Two camera pods, up to 0.85 kg each, hang on the ends of this level shaft and tilt with it. Positions are from its middle. Bearings of 30 mm bore sit at 33 to 40 mm on both sides, and seals of 30 mm bore at 71 to 78. A belt pulley and, opposite, a sensor flag are held by radial screws at ±64.5. The pods reach in from the ends at ±103 to ±82; each has an O-ring at 85 and an M4 screw at 97, and must not turn on the shaft. A 4 mm cable and two 1.6 mm wires enter at -22, from below when the pods look level, and run out to the pods. The four screws come from below too. At +27 a 6 mm pin, 165° round from there, counter-clockwise seen from the pulley's end (+), must meet fixed stops 31 mm from the axis. Drive torque peaks at 3 N m. 40 a year, outdoors.

The cables and the 30 mm bearings set the sizes here, not strength. The shaft is 206 mm of 6061 with a 16 mm bore, drilled from both ends, and a 12 mm port at -22 for the cables. The port's edges, inner and outer, are rounded to 1 mm: on sharp ones the cables would chafe as the shaft tilts. Both bearing seats are turned in one chucking to 29.97 mm, for retaining compound. Between them the shaft grows to 34 mm, which gives each inner ring a shoulder.

From 88 mm outward a flat 2 mm deep makes each end a D, so the pods can't turn. The shaft stays round at 85 for the O-ring. Under the flat, 5 mm of wall takes the M4 thread. Flats 1 mm deep at ±64.5 seat the radial screws.

The stop pin sits in 9 mm of wall at the thick middle, where its reamed hole holds it against 3 N m / 31 mm = 97 N. The seals rub on bare aluminium. Their wear must be tested.

The part in CadQuery (millimetres):

```python
"""Tilt shaft, along z from its middle; +x points down when the pods look level."""

import cadquery as cq

HEAD_BEARING = (30, 42, 7)
SHOULDER_D = 35
HEAD_SEAT = HEAD_BEARING[0] - 0.03
PULLEY_HUB, PULLEY_L, PULLEY_GAP = 7, 20, 5  # the pulley on this shaft has its hub at the outer end, at 61 to 68
CHEEK_X = 36
TILT_BEARING_X = 33
TILT_END = 103
TILT_BORE = 16
FLAT = 2
FLAT_X = 88
POD_SCREW_X = 97
TILT_PORT = (-22, 12)
TILT_STOPS, STOP_PIN, STOP_PIN_X = (-95, 65), (6, 28), 27  # the driver keeps 5 degrees short of each stop
PULLEY_X = CHEEK_X + PULLEY_GAP + PULLEY_HUB
SIDES = (-1, 1)


def drill(x, z, d, depth):
    """The tool for a hole from (x, 0, z) towards the axis, depth into the piece."""
    plane = cq.Plane(origin=(x + 1, 0, z), xDir=(0, 0, 1), normal=(1, 0, 0))
    return cq.Workplane(plane).circle(d / 2).extrude(-(depth + 1))


def steps(rows, inside=False):
    """A turned contour as (radius, z), rising in z, from rows of (diameter, from, to, chamfer at the start, chamfer at the end)."""
    way, points = -1 if inside else 1, []
    for d, z0, z1, c0, c1 in rows:
        points += [(d / 2 - way * c0, z0)] * (c0 > 0) + [(d / 2, z0 + c0), (d / 2, z1 - c1)] + [(d / 2 - way * c1, z1)] * (c1 > 0)
    return points


SET_FLAT, SET_FLAT_L = 1, 6
STOP_PIN_ANGLE = 180 + sum(TILT_STOPS) / 2
TILT_OUTSIDE = [(HEAD_SEAT, -TILT_END, -TILT_BEARING_X, 1, 0), (SHOULDER_D - 1, -TILT_BEARING_X, TILT_BEARING_X, 0.3, 0.3), (HEAD_SEAT, TILT_BEARING_X, TILT_END, 0, 1)]
TILT_INSIDE = [(TILT_BORE, -TILT_END, TILT_END, 0.8, 0.8)]
SET_SCREW_X = PULLEY_X + PULLEY_L - PULLEY_HUB / 2

radius = HEAD_BEARING[0] / 2
shaft = (
    cq.Workplane("YZ")  # so that the seam lies clear of the port
    .polyline(steps(TILT_OUTSIDE) + steps(TILT_INSIDE, True)[::-1])
    .close()
    .revolve(360, (0, 0, 0), (0, 1, 0))
    .cut(drill(SHOULDER_D / 2, TILT_PORT[0], TILT_PORT[1], SHOULDER_D / 2))
)
shaft = shaft.edges().filter(lambda e: e.geomType() not in ("LINE", "CIRCLE")).fillet(1)  # the port's two edges, where the cables flex

for s in SIDES:  # D ends for the pods; flats for the screws of pulley and flag
    d_end = cq.Workplane("XY").box(5, 20, TILT_END + 1 - FLAT_X, centered=(False, True, True))
    shaft = shaft.cut(d_end.translate((radius - FLAT, 0, s * (FLAT_X + TILT_END + 1) / 2)))
    set_flat = cq.Workplane("XY").box(5, 20, SET_FLAT_L, centered=(False, True, True))
    shaft = shaft.cut(set_flat.translate((radius - SET_FLAT, 0, s * SET_SCREW_X)))
    shaft = shaft.cut(drill(radius, s * POD_SCREW_X, 4, radius - 2))

stop_pin_hole = drill((SHOULDER_D - 1) / 2, STOP_PIN_X, STOP_PIN[0], (SHOULDER_D - 1) / 2 - 3)
shaft = shaft.cut(stop_pin_hole.rotate((0, 0, 0), (0, 0, 1), STOP_PIN_ANGLE))

result = shaft
```
